Each driven wheel of our tracked robot is made of two identical discs laid face to face. Design the disc; eight are needed for the one robot we build.

- The wheel's axis is 106 mm above the floor, and a rubber track 9 mm thick runs under it. The track is flat for 39 mm inside, then curls over the wheel's edges.
- A metal hub lies against one side of the wheel. Four M6 bolts on a 52 mm circle go through hub and wheel.
- A screw in the shaft's end sits hidden behind the wheel, on the axis. It is turned with a 3 mm hex key from outside.

The wheel passes 10 N m to the track. It runs in dry rooms. The workshop is at home with wood, stock is at most 200 mm wide, and cost matters more than looks.

Radius comes first: 106 less 9 mm of track is 97 mm, so the disc is 194 mm across and fits one board. Two 19 mm pine boards make a 38 mm wheel, just inside the track's 39 mm flat.

Wood can take the torque if the bolts share it. 10 N m at 26 mm radius is 96 N a bolt, or 0.4 MPa on 6 x 38 mm of pine.

The discs are glued, and screws hold them while the glue sets and afterwards. Each disc has four countersunk holes on a 160 mm circle, close to the rim, and four 2.2 mm pilots placed as their mirror image. Turn one disc over and its pilots meet the other's screws, so one pattern serves both.

The outer edge is rounded by 2 mm where the track curls over. A 6 mm centre hole admits the hex key. Four more 6 mm holes lie between the hub bolts.

CAD program (CadQuery, mm):

```python
"""End wheel disc."""

from math import cos, radians, sin
import cadquery as cq

CLEAR = {4: 4.5, 5: 5.5, 6: 6.6, 10: 10.5}
end_wheel_d = 194
disc_t = 19
disc_edge_r = 2
disc_screws = 4  # from each face
disc_clear, disc_sink = 3.8, 8
disc_pilot, disc_pilot_depth = 2.2, 14
end_screw_circle, end_screw_angle = 160, 30
compass_hole = 6  # also the way for the key to the shaft's end screw
spare_circle, spare_angle = 48, 45  # four more holes of that size, between the hub bolts
hub_bolt_circle, hub_bolts = 52, 4


def around(circle, count, angle=0):
    """Points on a pitch circle."""
    return [(circle / 2 * cos(a), circle / 2 * sin(a)) for a in (radians(angle + k * 360 / count) for k in range(count))]


hub_holes = around(hub_bolt_circle, hub_bolts)
wheel_spare_holes = around(spare_circle, hub_bolts, spare_angle)

bottom = cq.Workplane("XY")
top = cq.Workplane("XY", origin=(0, 0, disc_t))

result = (
    cq.Workplane("XY")
    .circle(end_wheel_d / 2)
    .extrude(disc_t)
    .edges(">Z")
    .fillet(disc_edge_r)
    .copyWorkplane(top)
    .pushPoints([(0, 0), *wheel_spare_holes])
    .hole(compass_hole)
    .copyWorkplane(top)
    .pushPoints(around(end_screw_circle, disc_screws, end_screw_angle))
    .cskHole(disc_clear, disc_sink, 90)
    .copyWorkplane(top)
    .pushPoints(hub_holes)
    .hole(CLEAR[6])
    .copyWorkplane(bottom)
    .pushPoints(around(end_screw_circle, disc_screws, -end_screw_angle))
    .circle(disc_pilot / 2)
    .cutBlind(disc_pilot_depth)
)
```
